A drone's nose cover, a 1 mm plastic skin curved in both directions, is held shut by coin-turned studs. This part sits at the front right stud and passes the stud's pull into the skin. The skin has a window for it, a round-ended slot 60 by 21 mm as seen from the side, with the stud in its middle. The stud is M4 and 12 mm long under a head 11 mm across and 2 mm high. It screws into a fixed keeper whose face lies 5 mm below the skin's outer surface. Nothing may stand out into the airstream. The air pulls the cover outward with up to 30 N at each stud; 60 parts are wanted a year.

The visible face must continue a doubly curved skin, which suits sintered PA12 at 60 a year.

The face fills the window with 0.3 mm to spare all round. Behind the skin a flange reaches 3 mm past the window on every side and is bonded to the inside. That gives about 460 mm² of glue, and 30 N loads it to only 0.07 MPa.

At the stud the part is 5 mm deep, so its back lands on the keeper and the stud clamps solid nylon, not the thin skin. The head sits in a pocket 11.4 mm wide and 2.2 mm deep, 0.2 mm below the surface. That leaves 2.8 mm under the head, with a 4.5 mm hole for the shank.

The model, in CadQuery:

```python
"""Front latch right, drawn where it sits in the drone: x runs to the left from the middle, y aft from the wing's leading edge, z up from the ground."""

import math
import cadquery as cq

CLEAR = {2.2: 2.5, 3: 3.4, 4: 4.5, 5: 5.5, 6: 6.6}  # clearance holes
NOSE_Y = -1023
POD_HALF = 156
CROWN_Z = 550
DECK_Z = 540
SHELL = 1
PLAN_RUN = 800
PLAN_FULLNESS = 3.2
CROWN_RUN = 760
CROWN_FULLNESS = 2.15
LEAN = 1.3  # draft of the pod's sides
SEAM_Y = -255
SEAM_Z = 446
SEAM_SLOPE = 9
EAVE_Z = 495
LATCH_Y, LATCH_RISE, LATCH_LONG, LATCH_WIDE = -848, 15, 60, 21
LATCH_DEEP, LATCH_FLANGE, LATCH_HEAD, LATCH_SEAT = 5, 3, 11, 2.2
SEAM = cq.Plane.XY().rotated((SEAM_SLOPE, 0, 0))


def swell(u, fullness):
    return math.sqrt(1 - (1 - min(max(u, 0), 1)) ** fullness)


def ease(y, start, end):
    u = min(max((y - start) / (end - start), 0), 1)
    return u * u * (3 - 2 * u)


def seam_z(y):
    return SEAM_Z + (y - SEAM_Y) * math.tan(math.radians(SEAM_SLOPE))


def side_x(z):
    return POD_HALF + (z - SEAM_Z) * math.tan(math.radians(LEAN))


def wall(run, z):
    """Point of the pod's side, so far behind the nose."""
    u = min(run / PLAN_RUN, 1)
    out = cq.Vector(2 * swell(u, PLAN_FULLNESS) * PLAN_RUN, -POD_HALF * PLAN_FULLNESS * (1 - u) ** (PLAN_FULLNESS - 1), 0).normalized()
    return cq.Vector(POD_HALF * swell(u, PLAN_FULLNESS), NOSE_Y + run, z) + out * (side_x(z) - POD_HALF)


def oval(turn, fullness):
    c, s = math.cos(math.radians(turn)), math.sin(math.radians(turn))
    r = (abs(c) ** fullness + abs(s) ** fullness) ** (-1 / fullness)
    return r * c, r * s


def dome_point(run, turn):
    rim = wall(run, seam_z(NOSE_Y + run))
    y, tip = rim.y, seam_z(NOSE_Y)
    high = tip + (CROWN_Z - tip) * swell(run / CROWN_RUN, CROWN_FULLNESS) - (CROWN_Z - DECK_Z) * ease(y, -300, 20) - rim.z
    fullness = 2 + 0.5 * ease(y, -950, -400) + 1.1 * ease(y, -520, -120)
    flush = side_x(EAVE_Z) / (1 - min(max(EAVE_Z - rim.z, 0) / high, 0.9) ** fullness) ** (1 / fullness)
    c, s = oval(turn, fullness)
    return cq.Vector(c * (rim.x + (flush - rim.x) * ease(y, -340, -170)), y, rim.z + s * high)


def dome_spot(run, turn):
    """Point and outward normal of cover and deck; turn is 0 on the left rim and 90 on the crown."""
    along = dome_point(run + 0.05, turn) - dome_point(run - 0.05, turn)
    round_ = dome_point(run, turn + 0.05) - dome_point(run, turn - 0.05)
    return dome_point(run, turn), along.cross(round_).normalized()


def dome(inset=0):
    runs, wires = (0.5, 3, 8, 16, 28, 44, 64, 88, 116, 148, 184, 224, *range(268, 1150, 48)), []
    for run in runs:
        ring = [at - out * inset for at, out in (dome_spot(run, 9 * k - 90) for k in range(40))]
        if run in (runs[0], runs[-1]):
            ring = [cq.Vector(p.x, dome_point(run, 0).y + inset, p.z) for p in ring]
        edge = cq.Edge.makeSpline(ring, periodic=True, parameters=list(range(41)))
        wires.append(cq.Wire.assembleEdges([edge]))
    return cq.Workplane(obj=cq.Solid.makeLoft(wires))


def latch_frame():
    """On the cover's left side: x along the seam, z out of the skin."""
    run = LATCH_Y - NOSE_Y
    at, out = dome_spot(run, math.degrees(math.atan(LATCH_RISE / (dome_point(run, 90).z - dome_point(run, 0).z))))
    return cq.Plane(origin=at, xDir=SEAM.zDir.cross(out), normal=out)


def latch_oval(frame, grow=0):
    """A latch's outline, drawn straight through the pod from the middle to its left side."""
    plane = cq.Plane(origin=(0, frame.origin.y, frame.origin.z), xDir=SEAM.yDir, normal=(1, 0, 0))
    return (
        cq.Workplane(plane)
        .slot2D(LATCH_LONG + 2 * grow, LATCH_WIDE + 2 * grow)
        .extrude(POD_HALF + 10)
    )


def latch_plate():
    """Lies flush in its window of the cover, bonded by a flange behind the skin; the stud's head is sunk in it."""
    frame = latch_frame()
    flange = latch_oval(frame, LATCH_FLANGE).intersect(dome(SHELL + 0.05))
    window = latch_oval(frame, -0.3).intersect(dome())
    slab = (
        cq.Workplane(frame)
        .workplane(offset=-LATCH_DEEP)
        .rect(2 * LATCH_LONG, 2 * LATCH_LONG)
        .extrude(2 * LATCH_DEEP)
    )
    above = cq.Workplane(frame).workplane(offset=1)
    seat = above.circle((LATCH_HEAD + 0.4) / 2).extrude(-(LATCH_SEAT + 1))
    hole = above.circle(CLEAR[4] / 2).extrude(-(LATCH_DEEP + 2))
    return flange.union(window).intersect(slab).cut(seat).cut(hole)


result = latch_plate().mirror("YZ", (0, 0, 0))
```
